The left arm of an astronaut figure swings by hand about a sideways shoulder axis, from 25 degrees back to 150 degrees up, and this piece is its inner half, which joins the arm to the pivot. Measured from the figure's middle on that axis (x outwards, y back, z up), the pivot peg is 12 mm thick up to a shoulder at x = 37.9, followed by an 8 mm square key 3 mm long, one face of which looks 27.5 degrees forward of straight down, and takes a 2.2 x 6.5 mm tapping screw from outside; the outer half meets this one on the plane x = 43.3 - 0.15 z, and the torso's side reaches x = 37.0. A hand may force the arm against its stop with 1 N m, and 50,000 are made a year.

This half carries the load of the whole arm, so the joint to the pivot comes first.

- A round seat takes the peg's shank, and a socket 8.2 mm square takes its key. The key transmits the 1 N m, and the screw only holds the two together.
- The screw's head bears on a 1.5 mm web behind the socket. It is driven before the outer half goes on, which then hides it.
- Two tapered pins, 2 mm thick, stand 2.5 mm past the seam and line up the outer half for cementing. Cement leaves no screw in view on so slim an arm.

The piece is moulded in gloss white ABS with a 2 mm wall and parts on the slanting seam, with 1.5 degrees of draft in the skin. The surface has a raised cuff, two finger creases and a hollow palm.

The part in build123d (millimetres):

```python
"""Left arm inner."""

import functools
import math
from bisect import bisect
from itertools import accumulate
from build123d import *

WALL = 2.0
DRAFT, SKIN_DRAFT = 0.6, 1.5
RELIEF = 0.5
ARM_SEAM_X, ARM_SEAM_SLOPE = 43.3, 0.15
ARM_ROWS = [(-3.5, -58.6, 2, -59.3, 49.8, 54.2, 2.6, 2.2), (-8.3, -56, 7, -58.2, 47.5, 57, 3.2, 2.4), (-10, -52, 10.2, -55.5, 46.8, 59.1, 3.6, 2.6), (-8.8, -47, 12.4, -51.7, 46, 60, 3.6, 2.6),
            (-6.7, -45, 13.2, -50, 44.8, 60, 3, 2.5), (-5, -41, 14.8, -46.5, 43.2, 59.7, 2.4, 2.4), (-2.6, -35.5, 16.6, -40.5, 43.8, 59.5, 2.4, 2.4), (-0.6, -31, 20.4, -34.5, 43.3, 59.8, 2.5, 2.4),
            (0.3, -26.5, 22.4, -27.5, 41.9, 60.2, 2.6, 2.4), (-1.2, -23, 22.4, -21, 40.7, 60.1, 2.8, 2.4), (-5, -19.5, 21.8, -15.3, 39.4, 60, 3, 2.5), (-5.8, -17.2, 20.6, -12.8, 38.9, 59.4, 3.2, 2.5),
            (-5, -15.3, 18.8, -11.3, 38.6, 57, 3.4, 2.4), (-7.5, -12.5, 18.2, -9, 38.3, 55.8, 3.8, 2.3), (-10.8, -7, 16.8, -5, 38, 54.6, 4.5, 2.3), (-12.4, -0.5, 14.3, 0.5, 37.6, 52.8, 5, 2.3),
            (-11.5, 4.6, 11.8, 5, 37.3, 50.8, 5, 2.3), (-8.7, 9, 8.8, 9, 37.1, 48, 5, 2.3), (-5, 11.5, 5, 11.5, 37.1, 45.5, 4.5, 2.2), (-1.5, 12.5, 1.5, 12.5, 38.2, 42.8, 3.5, 2.2)]
CUFF_Z, CUFF_W, CUFF_LEAN = -39.7, 2.6, 15
FINGER_LINES, FINGER_GROOVE = (-47.6, -55.2), 0.9  # z of the creases across the fist
PALM_AT, PALM_SIZE = (44.6, 2, -52), (2.6, 6, 3.6)
PIVOT_D = 12
SMALL = (2.2, 1.75, 2.5, 4.6, 4.8)
SWING_BACK = 25
SWING_UP = 150
PEG_KEY = 8
PEG_KEY_L = 3
ARM_SEAT_X = 37.9
ARM_PINS = [(9.5, -14), (3.5, -48)]
tan = lambda degrees: math.tan(math.radians(degrees))
polar = lambda r, degrees: (r * math.cos(math.radians(degrees)), r * math.sin(math.radians(degrees)))
seat = lambda x, y, z, way: Plane((x, y, z), z_dir=way)
X = Vector(1, 0, 0)
Y = Vector(0, 1, 0)
on = lambda plane, x, y, z=0, way=1: Plane(plane.from_local_coords((x, y, z)), x_dir=plane.x_dir, z_dir=plane.z_dir * way)
ARM_SCREW = seat(ARM_SEAT_X + PEG_KEY_L + 1.6, 0, 0, X)
LUG_SLACK = (180 - SWING_BACK - SWING_UP) / 2
PEG = Plane(Rot(-SWING_BACK - LUG_SLACK, 0, 0) * Rot(0, 90, 0))  # its x points 27.5 degrees forward of straight down, square to a face of the key


def cone(at, d, z0, z1, grow=0):
    start, length = on(at, 0, 0, z0, 1 if z1 > z0 else -1), abs(z1 - z0)
    return Solid.make_cone(d / 2, d / 2 + grow * length * tan(DRAFT), length, start) if grow else Solid.make_cylinder(d / 2, length, start)


def bar(at, w, h, z0, z1, grow=0):
    more = grow * abs(z1 - z0) * tan(DRAFT)
    wedge = Solid.make_wedge(w, abs(z1 - z0), h, -more, -more, w + more, h + more)
    return on(at, 0, 0, z0, 1 if z1 > z0 else -1) * (Rot(90, 0, 0) * Pos(-w / 2, 0, -h / 2) * wedge)


def even(rows, step):
    """Rows at even steps, on curves that pass through the given ones and never overshoot them."""
    steps = [max(math.dist(a[:2], b[:2]), math.dist(a[2:4], b[2:4]), abs(a[4] - b[4]), abs(a[5] - b[5])) for a, b in zip(rows, rows[1:])]
    rates = [[(v - u) / h for u, v in zip(a, b)] for a, b, h in zip(rows, rows[1:], steps)]
    slopes = [rates[0], *([2 * p * q / (p + q) if p * q > 0 else 0 for p, q in zip(a, b)] for a, b in zip(rates, rates[1:])), rates[-1]]
    run, out = [0, *accumulate(steps)], []
    count = round(run[-1] / step)
    for i in range(count + 1):
        k = min(bisect(run, s := run[-1] * i / count), len(steps)) - 1
        t, h = (s - run[k]) / steps[k], steps[k]
        out.append([(1 + 2 * t) * (1 - t) ** 2 * a + t * (1 - t) ** 2 * h * p + t * t * (3 - 2 * t) * b + t * t * (t - 1) * h * q for a, b, p, q in zip(rows[k], rows[k + 1], slopes[k], slopes[k + 1])])
    return out


def rails(rows, k, reach):
    """The ways in which the two ends of the chords run at row k."""
    a, b = rows[max(k - reach, 0)], rows[min(k + reach, len(rows) - 1)]
    return [Vector(b[i] - a[i], b[i + 1] - a[i + 1]).normalized() for i in (0, 2)]


def sunk(rows, depth):
    """The rows of the skin that lies depth under these (over them, if negative)."""
    out = []
    for k, row in enumerate(rows):
        (p, q), a, b = rails(rows, k, 2), rows[max(k - 2, 0)], rows[min(k + 2, len(rows) - 1)]
        run = math.dist((a[0] + a[2], a[1] + a[3]), (b[0] + b[2], b[1] + b[3])) / 2
        highs = [row[i] - depth * run / math.hypot(run, b[i] - a[i]) for i in (4, 5)]
        out.append([row[0] + depth * p.Y, row[1] - depth * p.X, row[2] - depth * q.Y, row[3] + depth * q.X, *highs, *row[6:]])
    return [row for row in out if row[2] - row[0] > 0.6 and min(row[4:6]) > 0.4]


def half_oval(a, b, rise, fullness, leans):
    """From a over the crown to b. Fullness 2 is an ellipse and 6 nearly square; the flanks lean in for draft."""
    middle, half, points = (a + b) / 2, (a - b) / 2, []
    leans = [min(lean * rise.length / half.length, 0.5) for lean in leans]
    for k in range(17):
        u, v = polar(1, k * 180 / 16)
        r = (abs(u) ** fullness[k > 8] + abs(v) ** fullness[k > 8]) ** (-1 / fullness[k > 8])
        points.append(middle + half * (r * u * (1 - leans[k > 8] * r * v)) + rise * (r * v))
    ways = [(rise - half * leans[0]) * (math.pi / 16), (-rise - half * leans[1]) * (math.pi / 16)]
    return Edge.make_spline(points, ways, parameters=list(range(17)), scale=False)


def skin(rows, place, rises, side, depth, step, draft=SKIN_DRAFT):
    """The solid lofted through rows. place puts a chord's end in space and rises are the ways to both sides; side 0 gives the whole, 1 or -1 one half and a little more."""
    rows = even(rows, step)
    rows = even(sunk(rows, depth), step) if depth else rows
    past, wires = abs(side) * (0.4 + 0.2 * depth), []
    for k, row in enumerate(rows):
        a, b = (place(*end) - Vector(rises[side < 0]) * past for end in (row[:2], row[2:4]))
        chord = Vector(row[2] - row[0], row[3] - row[1]).normalized()
        leans = [tan(draft) / max(abs(chord.cross(way).Z), 0.2) for way in rails(rows, k, 1)]
        halves = [half_oval(a, b, Vector(rises[i]) * (row[4 + i] + past), row[6 + 2 * i:8 + 2 * i], leans) for i in (0, 1)]
        wires.append(Wire([halves[side < 0], Edge.make_line(b, a)] if side else halves))
    return Solid.make_loft(wires)


arm_seam = lambda z: ARM_SEAM_X - ARM_SEAM_SLOPE * z


@functools.cache
def arm_skin(side, depth=0):
    rows = [(*row[:4], outer - arm_seam((row[1] + row[3]) / 2), arm_seam((row[1] + row[3]) / 2) - inner, n_out, n_out, n_in, n_in) for *row, inner, outer, n_in, n_out in ARM_ROWS]
    return skin(rows, lambda y, z: Vector(arm_seam(z), y, z), ((1, 0, 0), (-1, 0, 0)), side, depth, 1.5)


def egg(size, at):
    return at * Solid.make_sphere(1).rotate(Axis.X, 90).transform_geometry(Matrix([[size[0], 0, 0, 0], [0, size[1], 0, 0], [0, 0, size[2], 0]]))


ARM_PARTING = Plane((ARM_SEAM_X, 0, 0), x_dir=Y, z_dir=(1, 0, ARM_SEAM_SLOPE))
forearm = lambda z: Plane((50, 0, z), x_dir=X, z_dir=(0, *polar(1, 90 - CUFF_LEAN)))
palm = lambda more=0: egg([size + more for size in PALM_SIZE], Pos(PALM_AT) * Rot(-CUFF_LEAN, 0, 0))
arm_pins = lambda side: [seat(arm_seam(z), y, z, X * side) for y, z in ARM_PINS]


def sleeve(side):
    """One half of the arm's outside, with its cuff and the creases of the fist."""
    with BuildPart() as half:
        add(arm_skin(side))
        add(arm_skin(side, -RELIEF) & bar(forearm(CUFF_Z), 40, 50, -CUFF_W / 2, CUFF_W / 2))
        for z in FINGER_LINES:
            add(bar(on(forearm(z), 0, -10), 40, 26, -FINGER_GROOVE / 2, FINGER_GROOVE / 2) - arm_skin(side, 0.4), mode=Mode.SUBTRACT)
    return half.part


@functools.cache
def make_left_arm_inner():
    with BuildPart() as half:
        add(sleeve(-1))
        add(palm(), mode=Mode.SUBTRACT)
        split(bisect_by=ARM_PARTING, keep=Keep.BOTTOM)
        with BuildPart(mode=Mode.SUBTRACT):
            add(arm_skin(-1, WALL))
            add([cone(at, 3.2, -3, 20, 1) for at in arm_pins(-1)], mode=Mode.SUBTRACT)
            add(bar(PEG, PEG_KEY + 3, PEG_KEY + 3, ARM_SCREW.origin.X, ARM_SEAT_X - 2, 1), mode=Mode.SUBTRACT)
        add([cone(at, 2, 1, -2.5, -1) for at in arm_pins(-1)])
        add([cone(PEG, PIVOT_D + 0.6, 35, ARM_SEAT_X), bar(PEG, PEG_KEY + 0.2, PEG_KEY + 0.2, 35, ARM_SEAT_X + PEG_KEY_L + 0.1), cone(ARM_SCREW, SMALL[2], 1, -3)], mode=Mode.SUBTRACT)
    return half.part


result = make_left_arm_inner()
```
